Each arm of our drone is a 20 mm tube, held midway between two frame plates 24 mm apart. Two clamps grip it, centred 24 mm apart along the tube. Your part is the lower half of a clamp, standing on the lower plate.

The upper half hangs from the other plate and has M3 threads 14 mm either side of the tube's axis. Bolts come up through the lower plate and your part into them, and must squeeze the tube before the halves meet. A 2 mm pin directly under the axis has to be held in your part and locate it in a 2.2 mm hole in the plate. At the inner clamp a longer pin also stands 1.4 mm into the bore, to enter a slot in the tube. Full thrust presses the tube down on the inner clamp with 470 N. It works outdoors. Quantity: 480 a year.

The half has to be stiff, locate on its pin and close on the tube. I mill it from 6061: one profile gives the outline and the half bore together, then it's faced off its carrier, drilled and reamed.

It's 36 mm wide and 8 mm along the tube. At 470 N the bore sees 470 / (20 x 8) = 3 MPa, so 8 mm is plenty, and it leaves 16 mm free between the two clamps. The top face stops 0.25 mm short of the tube's axis. With the same on the other half, a 0.5 mm gap remains for the bolts to close on the tube.

The bolt holes are 3.4 mm, with 2.3 mm of metal on either side, towards the bore and towards the end. Under the tube 2 mm is left, and the 2 mm pin hole is reamed right through it, so one piece suits both the long pin and the short one. Anodising protects it.

The model, in CadQuery:

```python
"""Arm clamp. The half that stands on the lower plate, on its dowel; the arm runs along x, and z points down."""

import cadquery as cq

CLEAR = {2: 2.4, 2.5: 2.9, 3: 3.4}
DOWEL_D = 2
PLATE_GAP = 24
CLAMP_W, CLAMP_T, CLAMP_PITCH, CLOSING_GAP = 36, 8, 28, 0.5
ARM_D = 20

height = (PLATE_GAP - CLOSING_GAP) / 2
arm = cq.Workplane("YZ").circle(ARM_D / 2).extrude(CLAMP_T, both=True)

clamp = (
    cq.Workplane("XY", origin=(0, 0, CLOSING_GAP / 2))
    .box(CLAMP_T, CLAMP_W, height, centered=(True, True, False))
    .cut(arm)
    .faces(">Z")
    .workplane(origin=(0, 0, 0))
    .pushPoints([(0, -CLAMP_PITCH / 2), (0, CLAMP_PITCH / 2)])
    .hole(CLEAR[3])
    .faces(">Z")
    .workplane(origin=(0, 0, 0))
    .hole(DOWEL_D)
)

result = clamp
```
